- Carries the shafts of a right-angle servo gearbox and holds its oil; 400 a year.
- Datum: output axis z, crossed at z = 0 by input axis x.
- A rack pinion at z = 115 mm, x = −50, pushes 8.6 kN along y, both ways, and 3.1 kN along +x.
- Bracket at y = −90: four M12 at x = −64 and 69, z = ±36; 10 mm dowels at x = −64 and 128.
- Bearings: 90 mm outside at x = 0, 52 mm at x = 85; outer faces at z = ±47.5.
- Covers on z = ±54, 132 and 92 mm across: M8 on 80 × 80 and 49 × 56.
- Input neck on x = 144: spigot 68 × 8, flange 120, four M8 on a 100 mm circle at 45°.
- Wheels to be fitted inside: 138 × 28 mm at x = 0, 94 × 22 mm at x = 85.
- Mounted pinion up or feet down, in dust and coolant.

The larger wheel is 138 mm across and its bearing seat only 90, so it needs another way in. A split box would divide each pair of seats between two castings. I keep one piece, bore each pair in line, and open the side away from the feet by 144 × 50 mm.

Grey iron is stiff and takes threads well. Sand casting round one core gives the closed shape without an expensive tool. The walls across the shafts are 8 mm thick, with inward bosses that make the seats 24 and 21 mm long.

The pinion loads the worst foot screw with 2.2 + 6.9 + 1.7 + 1.1 = 12 kN, so the M12 threads run 23 mm deep into solid columns. The side opening cuts through one column; it continues beside the opening as a rib 8 mm thick and 16 mm deep, tying the two bearing walls together. Breather, drain and sight-glass ports suit both mounting positions.

The part in build123d (millimetres):

```python
"""Gear housing."""

from functools import cache
from math import cos, radians, sin, tan
from build123d import *

CENTRES = 85
EDGE = 0.5
PITCH = {3: 0.5, 4: 0.7, 5: 0.8, 6: 1, 8: 1.25, 10: 1.5, 12: 1.75, 16: 2}
TAP_DRILL = {3: 2.5, 4: 3.3, 5: 4.2, 6: 5, 8: 6.8, 10: 8.5, 12: 10.2, 16: 14}
RUN_OUT = 1.6  # pitches of plain hole under a thread
FACE_GROOVE_W = 2.4
GROOVE_DEPTH = 1.6
DRAFT = 1
CAST_STOCK = 2.5
OUTPUT_BEARING = (50, 90, 21.75, 20, 17)  # ISO 355 30210: bore, outside, width, cone, cup
MIDDLE_BEARING = (25, 52, 16.25, 15, 13)  # ISO 355 30205
OIL_PLUG, SIGHT_GLASS = (12, 1.5, 12, 17, 3), (16, 1.5, 8, 22, 6)  # to DIN 3852 ports: thread, pitch, length, collar, its height
BOX_X, BOX_Y, BOX_Z, BOX_ROUND, BOX_CORNER = (-78, 144), (-87, 83), 52, 2.5, 4
INPUT_BOSS_D, INPUT_BOSS_H = 122, 2
PAD_END, PAD_Y, PAD_Z, END_PAD_Y = -81, 90, 54, 56
PADS_X = ((PAD_END, -43), (51, 90))
FOOT_X = (-64, 69)
FOOT_Z = 36
FOOT_DEPTH = 23
SIDE_HOLE_Y = 70
SIDE_HOLE_DEPTH = 8.5  # for guards and brackets; finished with a flat-bottomed drill, which stops 1 short of the foot threads: a pointed one would cut into them
DOWEL_X, DOWEL_D, DOWEL_DEPTH = (-64, 128), 10, 14
BOSS_X, BOSS_Z = 111, 18
LUG_X, LUG_Z = 94, 8
ROOM_X, ROOM_Y, ROOM_Z, ROOM_ROUND = (-72, 119), (-79, 73), 44, 2.9
BEVEL_ROOM_R, COLUMN_R, COLUMN_Y = 51, 13, 70
OUTPUT_BOSS, MIDDLE_BOSS = (65, 30), (46, 33)  # radius and inner face
OPENING_X, OPENING = 10, (144, 50, 5)  # the wheels go in here
OPENING_RIB = 8  # the column that the opening cuts through runs on beside it as a rib
LID = (164, 84, 8)
LID_THREAD = 10
LID_SEAL = (151, 57, 8.5)
LID_SCREWS = [(x, y) for x in (-72, -24, 24, 72) for y in (-34.5, 34.5)]
INPUT_FACE_THREAD = 11.5
BREATHER_AT, BREATHER_SEAT, DRAIN_AT, DRAIN_BOSS_R, GLASS_PAD = (106, 81, 34), 22, (37, -70), 10.5, 30
COVER_THREAD = 14
OUTPUT_COVER_D = 132
MIDDLE_COVER_D = 92
OUTPUT_COVER_SCREWS, MIDDLE_COVER_SCREWS = (80, 80), (49, 56)
NECK_SCREW_R = 50
NECK_SPIGOT = 68
NECK_SPIGOT_L = 8
UP = (Align.CENTER, Align.CENTER, Align.MIN)
DOWN = (Align.CENTER, Align.CENTER, Align.MAX)


def grid(size):
    return [(i * size[0] / 2, j * size[1] / 2) for i, j in ((1, 1), (-1, 1), (-1, -1), (1, -1))]


def circle(radius, count, start=0):
    return [(radius * cos(radians(start + 360 * k / count)), radius * sin(radians(start + 360 * k / count))) for k in range(count)]


def face_groove(plane, line):
    """An O-ring's groove along the rim of a sketch."""
    with BuildSketch(plane) as groove:
        for side, mode in ((1, Mode.ADD), (-1, Mode.SUBTRACT)):
            add(Face(line.wire().offset_2d(side * FACE_GROOVE_W / 2)), mode=mode)
    extrude(groove.sketch, GROOVE_DEPTH, dir=-plane.z_dir, mode=Mode.SUBTRACT)


def blind_hole(d, depth):
    Cylinder(d / 2, depth, align=DOWN, mode=Mode.SUBTRACT)


def tapped_hole(d, depth):
    blind_hole(d, depth)
    blind_hole(TAP_DRILL[d], depth + RUN_OUT * PITCH[d])


def patch(x0, x1, y0, y1, radius=0, z=0):
    with BuildSketch(Plane.XY.offset(z)) as sketch:
        with Locations(((x0 + x1) / 2, (y0 + y1) / 2)):
            Rectangle(abs(x1 - x0), abs(y1 - y0))
        if radius:
            fillet(sketch.vertices(), radius)
    return sketch.sketch


def cast_boss(radius, height, root, sunk=1):
    """A round boss with draft and a fillet at its root, sunk into its wall."""
    with BuildPart() as boss:
        with BuildSketch(Plane.XZ) as section:
            Polygon((0, -sunk), (radius + root + 0.5, -sunk), (radius + root + 0.5, 0), (radius + lean(height, 2 * DRAFT) / 2, 0), (radius - lean(height, 2 * DRAFT) / 2, height), (0, height), align=None)
            fillet(section.vertices().sort_by_distance((radius, 0, 0))[0], root)
        revolve(axis=Axis.Z)
    return boss.part


def lean(height, angle=DRAFT):
    return height * tan(radians(angle))


OUTPUT_COVER_AT = grid(OUTPUT_COVER_SCREWS)
MIDDLE_COVER_AT = [(CENTRES + x, y) for x, y in grid(MIDDLE_COVER_SCREWS)]
SIDE_HOLES_AT = [(x, s * SIDE_HOLE_Y) for x in FOOT_X for s in (-1, 1)]
FEET_AT = [(x, s * FOOT_Z) for x in FOOT_X for s in (-1, 1)]
COVER_FACES = [Plane((0, 0, s * PAD_Z), (1, 0, 0), (0, 0, s)) for s in (1, -1)]
FOOT_FACE = Plane((0, -PAD_Y, 0), (1, 0, 0), (0, -1, 0))
LID_FACE = Plane((OPENING_X, PAD_Y, 0), (1, 0, 0), (0, 1, 0))
INPUT_FACE = Plane((BOX_X[1], 0, 0), (0, 1, 0), (1, 0, 0))
END_FACE = Plane((PAD_END, 0, 0), (0, 1, 0), (-1, 0, 0))
BREATHER_FACE = Plane(BREATHER_AT, (1, 0, 0), (0, 1, 0))
DRAIN_FACE = Plane((*DRAIN_AT, -PAD_Z), (1, 0, 0), (0, 0, -1))


@cache
def gear_housing_casting():
    """The outside as cast, parted at z = 0, with stock on the pads."""
    top, side, end, front, wall = PAD_Z + CAST_STOCK, PAD_Y + CAST_STOCK, PAD_END - CAST_STOCK, BOX_X[1] + CAST_STOCK, BOX_X[1] - INPUT_BOSS_H
    with BuildPart() as input_boss:
        extrude(patch(0, front, *BOX_Y), BOX_Z, taper=DRAFT)
        add(INPUT_FACE.offset(-INPUT_BOSS_H - 1) * cast_boss(INPUT_BOSS_D / 2, INPUT_BOSS_H + CAST_STOCK + 2, 2.5, 4), mode=Mode.INTERSECT)
    with BuildPart() as casting:
        extrude(patch(BOX_X[0], wall, *BOX_Y, BOX_CORNER), BOX_Z, taper=DRAFT)
        fillet(casting.edges().group_by(Axis.Z)[-1], BOX_ROUND)
        add(input_boss.part)
        extrude(patch(*PADS_X[1], -side, side, 2), top, taper=DRAFT)
        for s in (-1, 1):
            extrude(patch(end, PADS_X[0][1], s * END_PAD_Y, s * side, 2), top, taper=DRAFT)
            extrude(patch(FOOT_X[0] + 8, PADS_X[0][1] + 6, s * 30, s * (END_PAD_Y + 6), 4), top, taper=DRAFT)
        extrude(patch(BOSS_X, wall, -side, 0, 2), BOSS_Z, taper=DRAFT)
        extrude(patch(FOOT_X[1], LUG_X, -side, 0, 2), LUG_Z, taper=DRAFT)
        extrude(patch(OPENING_X - LID[0] / 2 - 1, OPENING_X + LID[0] / 2 + 1, 0, side, 2), LID[1] / 2, taper=DRAFT)  # the lid's seat
        extrude(patch(end, 0, -GLASS_PAD / 2, GLASS_PAD / 2, 2), GLASS_PAD / 2, taper=DRAFT)
        for x, d in ((0, OUTPUT_COVER_D), (CENTRES, MIDDLE_COVER_D)):
            add(Pos(x, 0, BOX_Z) * cast_boss(d / 2 + 0.3, top - BOX_Z, 1.9))
        mirror(about=Plane.XY)
        add(DRAIN_FACE.offset(BOX_Z - PAD_Z) * cast_boss(DRAIN_BOSS_R, top - BOX_Z, 1.9))
    return casting.part


@cache
def gear_housing_room():
    """The space that 0.85 litre of oil fills to the motor axis, with columns for the foot screws and a boss round each bearing."""
    rib_x = OPENING_X + OPENING[0] / 2 + OPENING_RIB
    with BuildPart() as room:
        with BuildSketch() as plan:
            add(patch(*ROOM_X, *ROOM_Y))
            with Locations((CENTRES, 0)):
                Circle(BEVEL_ROOM_R)
            with Locations([(x, s * (COLUMN_Y + 10)) for x in FOOT_X for s in (-1, 1)]):
                SlotCenterToCenter(20, 2 * COLUMN_R, rotation=90, mode=Mode.SUBTRACT)
            with Locations([(FOOT_X[0] - 10, s * COLUMN_Y) for s in (-1, 1)]):
                Rectangle(20, 2 * COLUMN_R, mode=Mode.SUBTRACT)
            add(patch(FOOT_X[1], rib_x, COLUMN_Y - COLUMN_R, PAD_Y), mode=Mode.SUBTRACT)
            fillet([v for v in plan.vertices() if min(abs(v.X - x) for x in (*ROOM_X, rib_x)) < 0.01 or min(abs(v.Y - y) for y in ROOM_Y) < 0.01], ROOM_ROUND)
        extrude(amount=ROOM_Z, both=True)
        fillet(room.edges().filter_by(Plane.XY), 2.5)
        for x, (r, z) in ((0, OUTPUT_BOSS), (CENTRES, MIDDLE_BOSS)):
            boss = cast_boss(r, ROOM_Z - z, 3)
            with Locations(Location((x, 0, -ROOM_Z)), Location((x, 0, ROOM_Z), (180, 0, 0))):
                add(boss, mode=Mode.SUBTRACT)
        with BuildSketch(LID_FACE.offset(CAST_STOCK + 1)):
            RectangleRounded(*OPENING)
        extrude(amount=-PAD_Y)
    return room.part


def lid_seal_line():
    with BuildSketch() as sketch:
        RectangleRounded(*LID_SEAL)
    return sketch.sketch


with BuildPart() as housing:
    add(gear_housing_casting())
    extrude(patch(PAD_END, BOX_X[1], -PAD_Y, PAD_Y), PAD_Z, both=True, mode=Mode.INTERSECT)
    add(gear_housing_room(), mode=Mode.SUBTRACT)
    with Locations(*COVER_FACES):
        for x, d in ((0, OUTPUT_BEARING[1]), (CENTRES, MIDDLE_BEARING[1])):
            with Locations((x, 0)):
                CounterSinkHole(d / 2, d / 2 + EDGE, PAD_Z, 90)
        with Locations(OUTPUT_COVER_AT + MIDDLE_COVER_AT):
            tapped_hole(8, COVER_THREAD)
        with Locations(SIDE_HOLES_AT):
            tapped_hole(10, SIDE_HOLE_DEPTH)
    with Locations(FOOT_FACE):
        with Locations(FEET_AT):
            tapped_hole(12, FOOT_DEPTH)
        with Locations([(x, 0) for x in DOWEL_X]):
            blind_hole(DOWEL_D, DOWEL_DEPTH)
    with Locations(INPUT_FACE):
        blind_hole(NECK_SPIGOT, NECK_SPIGOT_L + 4)
        blind_hole(NECK_SPIGOT - 2 * CAST_STOCK, BOX_X[1] - ROOM_X[1] - 3)
        Cone(NECK_SPIGOT / 2, NECK_SPIGOT / 2 + EDGE, EDGE, align=DOWN, mode=Mode.SUBTRACT)
        with Locations(circle(NECK_SCREW_R, 4, 45)):
            tapped_hole(8, INPUT_FACE_THREAD)
    with Locations(LID_FACE), Locations(LID_SCREWS):
        tapped_hole(6, LID_THREAD)
    face_groove(LID_FACE, lid_seal_line())
    with Locations(END_FACE):
        blind_hole(SIGHT_GLASS[0], ROOM_X[0] - PAD_END + 2)
    with Locations(DRAIN_FACE):
        blind_hole(OIL_PLUG[0], PAD_Z - ROOM_Z + 2)
    with Locations(BREATHER_FACE):
        Cylinder(BREATHER_SEAT / 2, PAD_Y - BREATHER_AT[1], align=UP, mode=Mode.SUBTRACT)
        blind_hole(OIL_PLUG[0], BREATHER_AT[1] - ROOM_Y[1] + 2)

result = housing.part
```
